- Pushes table tennis balls (40 mm, 2.7 g) one after another round a curved channel and up a pipe.
- Turns at up to 10 rpm and must deliver 100 balls a minute.
- Datum: shaft axis and the channel's middle plane, z = 0.
- Channel: centreline radius 70 mm, 44 mm wide. Its inner wall is open from z = -4 to +4.
- Shaft: 9.525 mm, with a flat 3.2 mm from the axis along its whole length between the bearings.
- On the shaft: a bearing flange at z = 22.5, a gear's face at z = -14.4. The wheel keeps the gear in place.
- Another hub, 11 mm across and 50 mm from the axis, ends at z = -2.5.
- Jam torque: 1.4 N m. Dusty air, no grease near the balls.
- Must slide off by hand.
- 2,000 a year.

100 balls at 10 rpm means ten pockets. On a 70 mm radius their pitch is 2 x 70 x sin 18 = 43.3 mm, so 40.6 mm pockets clear the ball and leave fingers 2.7 mm wide at the neck.

The star is 3 mm thick, which leaves 2.5 mm to the channel's wall on each side and 1 mm to the neighbouring hub. In a jam one finger takes 1.4 / 0.07 = 20 N near its tip. Where it is weakest, 7.4 mm further in, it bends at 6 x 20 x 7.4 / (3 x 3.1²) = 31 MPa.

Acetal slides dry on balls and shaft, and moulding forms pockets, hub and D-shaped bore in one shot. The hub reaches from the gear's face to 0.1 mm short of the bearing flange, so it spaces the shaft without extra rings. Only 8 mm of the bore fits closely; beyond that it widens for draft, and the wheel slides off easily. The flat's edge sees about 42 MPa in a jam, the highest stress here. Five 22 mm holes save material.

The part in FreeCAD (millimetres):

```python
"""Delivery wheel."""

import math
import FreeCAD as App
import Part
from FreeCAD import Vector

BALL = 40
NECK_X = -176
FEED_X = -106
FEED_R = FEED_X - NECK_X
RACE_H = 47
POCKETS, FEED_WHEEL_T = 10, 3
GEAR_W = 8
FEED_SHAFT_D = 9.525
FEED_SHAFT_FLAT = 3.2
BUSH_FLANGE_T = 1
FEED_SPAN = RACE_H / 2 - BUSH_FLANGE_T - 0.1  # half the length between the bushes


def polar(r, angle, z=0):
    return Vector(r * math.cos(angle), r * math.sin(angle), z)


def boss(d, z0, z1, draft=0.5):
    """A round of diameter d at z0 that narrows by the draft towards z1."""
    high = abs(z1 - z0)
    return Part.makeCone(d / 2, d / 2 - high * math.tan(math.radians(draft)), high, Vector(0, 0, z0), Vector(0, 0, z1 - z0))


def d_bore(d, flat, z):
    r = d / 2
    y = math.sqrt(r**2 - flat**2)
    start, end = Vector(flat, y, z), Vector(flat, -y, z)
    return Part.Wire([Part.Arc(start, Vector(-r, 0, z), end).toShape(), Part.makeLine(end, start)])


def feed_bore(z, grow=0):
    """Outline of the bore at height z, moved outwards by grow."""
    return d_bore(FEED_SHAFT_D + 0.1 + 2 * grow, FEED_SHAFT_FLAT + 0.05 + grow, z)


def star(z):
    """Outline of the wheel: ball pockets in a round, with rounded corners."""
    rim_r, pocket_r, corner_r = FEED_R + 2, BALL / 2 + 0.3, 1
    step = 2 * math.pi / POCKETS
    # angle between the centre of a pocket and the centre of its corner rounding
    corner_at = rim_r - corner_r
    spread = math.acos((corner_at**2 + FEED_R**2 - (pocket_r + corner_r) ** 2) / (2 * corner_at * FEED_R))

    def corner(angle, side):
        """Rim end, middle and pocket end of a corner rounding."""
        pocket = polar(FEED_R, angle, z)
        centre = polar(corner_at, angle + side * spread, z)
        rim_end = polar(rim_r, angle + side * spread, z)
        pocket_end = pocket + (centre - pocket) * (pocket_r / (pocket_r + corner_r))
        middle = (rim_end - centre) + (pocket_end - centre)
        return rim_end, centre + middle * (corner_r / middle.Length), pocket_end

    edges = []
    for i in range(POCKETS):
        angle = i * step
        rim_a, mid_a, pocket_a = corner(angle, -1)
        rim_b, mid_b, pocket_b = corner(angle, 1)
        next_rim = corner(angle + step, -1)[0]
        edges += [
            Part.Arc(rim_a, mid_a, pocket_a).toShape(),
            Part.Arc(pocket_a, polar(FEED_R - pocket_r, angle, z), pocket_b).toShape(),
            Part.Arc(pocket_b, mid_b, rim_b).toShape(),
            Part.Arc(rim_b, polar(rim_r, angle + step / 2, z), next_rim).toShape(),
        ]
    return Part.Wire(edges)


wheel = Part.Face(star(-FEED_WHEEL_T / 2)).extrude(Vector(0, 0, FEED_WHEEL_T))
for i in range(POCKETS // 2):
    hole = boss(22, FEED_WHEEL_T / 2, -FEED_WHEEL_T / 2, 1)
    hole.translate(polar(FEED_R * 0.42, i * 2 * math.pi / (POCKETS // 2)))
    wheel = wheel.cut(hole)
wheel = wheel.fuse(boss(FEED_SHAFT_D + 6, 0, FEED_SPAN))
wheel = wheel.fuse(boss(FEED_SHAFT_D + 6, -FEED_WHEEL_T / 2, GEAR_W - FEED_SPAN)).removeSplitter()

seat = (-FEED_WHEEL_T / 2, GEAR_W - FEED_WHEEL_T / 2)
wheel = wheel.cut(Part.Face(feed_bore(seat[0])).extrude(Vector(0, 0, seat[1] - seat[0])))
for z, side in zip(seat, (-1, 1)):
    end = side * FEED_SPAN
    grow = abs(end - z) * math.tan(math.radians(0.55))
    wheel = wheel.cut(Part.makeLoft([feed_bore(z), feed_bore(end, grow)], True, True))

result = wheel
Part.show(result)
```
